In an ankle cuff, this slide blocks two pawls so that the cuff can neither tighten nor open. Datum: the bow's pivot, Y toward the tether.

- Room: side plates 6 mm apart, roof at y 99. A 1 mm middle plate guides it from x −15 to 25.2 above y 97.2, and is cut away down to y 94.5 from x −2 to 19.5.
- To set: a 1.8 mm peg pushes its −X end from x −15 to −11.8.
- Pawl lugs: x 8.8 to 11, tops at y 95.3. Unset, they rise 2 mm; set, 0.3 mm at most.
- To release: a key bit sweeps 3.9 mm about (16.5, 92.5), over the top toward −X.
- Two spring crests, 2 mm outside radius about (2.0, 94.3), press up with about 2.5 N each and can be bent down. They must hold the slide at either end.

It takes hand force and knocks. Oiled. We need 40,000 a year.

The slide has to do four jobs along its length, so it is a plain bar with three shapes hanging from it. One outline through the whole width means it can be pressed from powder. It is sintered steel, hardened because the springs rub on it, and oiled.

The bar is 37 mm long, 1.6 mm high and 5.5 mm wide, so it reaches over both pawls. In its 40.2 mm guide it travels 3.2 mm.

- **Hump:** 2.2 mm wide, foot at y 95.5. Unset, it stands beside the lugs, which can rise to the bar itself. Set, it stands over them and leaves 0.2 mm.
- **Finger:** foot at y 95.1, in the path of the key's bit, which reaches y 96.4.
- **Cusp:** flanks 35° from the upright, its tip 0.7 mm below the top of the crests. It must bend them down to pass, and their slopes then press the bar to its end.

A hard knock end-on could still make it pass; that is to be tested.

CAD program (FreeCAD, mm):

```python
"""Lock bar."""

from math import cos, radians, sin, tan
import FreeCAD as App
import Part
from FreeCAD import Vector

SPACER_T = 2.5
PARTITION_T = 1
GAP = 2 * SPACER_T + PARTITION_T
CORNER_R = 0.5
ROOF = 99
BAR_W = GAP - 0.5
EDGE_R = 0.3
SEAT_Y = 90.4
LUG_X, LUG_W, LUG_TOP, LUG_GAP = 8.8, 2.2, 95.3, 0.2
BAR_X, BAR_L, BAR_H, TRAVEL, FINGER_X, FINGER_Y = -15, 37, 1.6, 3.2, 14.8, 95.1
CUSP_ANGLE = 35  # of each flank, from the upright
BAR_UNDER = ROOF - 0.05 - BAR_H
SPRING_T = 0.4
SPRING_R = 1.6
SPRING_X = -10.5
LOOP_BACK = 0.5
UPPER_LEG = 9.6
RAMP_L = 0.5
RAMP_ANGLE = 45
BEND_R, LOOP_R = SPRING_R + SPRING_T / 2, SPRING_R + SPRING_T


def polar(r, angle, about=(0, 0)):
    return about[0] + r * cos(radians(angle)), about[1] + r * sin(radians(angle))


RAMP_AT = (SPRING_X + UPPER_LEG, SEAT_Y + SPRING_T / 2 + 3 * BEND_R + LOOP_BACK)  # centres of the spring's last two bends
DETENT_AT = polar(RAMP_L, RAMP_ANGLE, polar(2 * BEND_R, RAMP_ANGLE - 90, RAMP_AT))


def bar_outline():
    """The peg pushes its end until the hump stands over the pawls' lugs; the key's bit pushes it back by the finger.
    Its cusp snaps over the springs' crests, whose ramps then press it against one end of its channel or the other."""
    x, y = polar(LOOP_R + EDGE_R, 90 + RAMP_ANGLE, DETENT_AT)
    point = y - EDGE_R / sin(radians(CUSP_ANGLE))
    half = (BAR_UNDER - point) * tan(radians(CUSP_ANGLE))
    points = [(BAR_X, BAR_UNDER), (x - half, BAR_UNDER), (x, point), (x + half, BAR_UNDER)]
    for left, foot in ((LUG_X - TRAVEL, LUG_TOP + LUG_GAP), (FINGER_X - LUG_W, FINGER_Y)):
        points += [(left, BAR_UNDER), (left, foot), (left + LUG_W, foot), (left + LUG_W, BAR_UNDER)]
    points += [
        (BAR_X + BAR_L, BAR_UNDER),
        (BAR_X + BAR_L, BAR_UNDER + BAR_H),
        (BAR_X, BAR_UNDER + BAR_H),
    ]
    return Part.makePolygon([Vector(px, py, -BAR_W / 2) for px, py in points + points[:1]])


def upright_edges(shape, at_ends):
    """The edges along Z, either those at the bar's two ends or those between."""
    edges = [e for e in shape.Edges if e.BoundBox.ZLength > BAR_W / 2]
    return [e for e in edges if (not BAR_X + 0.01 < e.Vertexes[0].X < BAR_X + BAR_L - 0.01) == at_ends]


result = Part.Face(bar_outline()).extrude(Vector(0, 0, BAR_W))
result = result.makeFillet(EDGE_R, upright_edges(result, False))
result = result.makeFillet(CORNER_R, upright_edges(result, True))
Part.show(result)
```
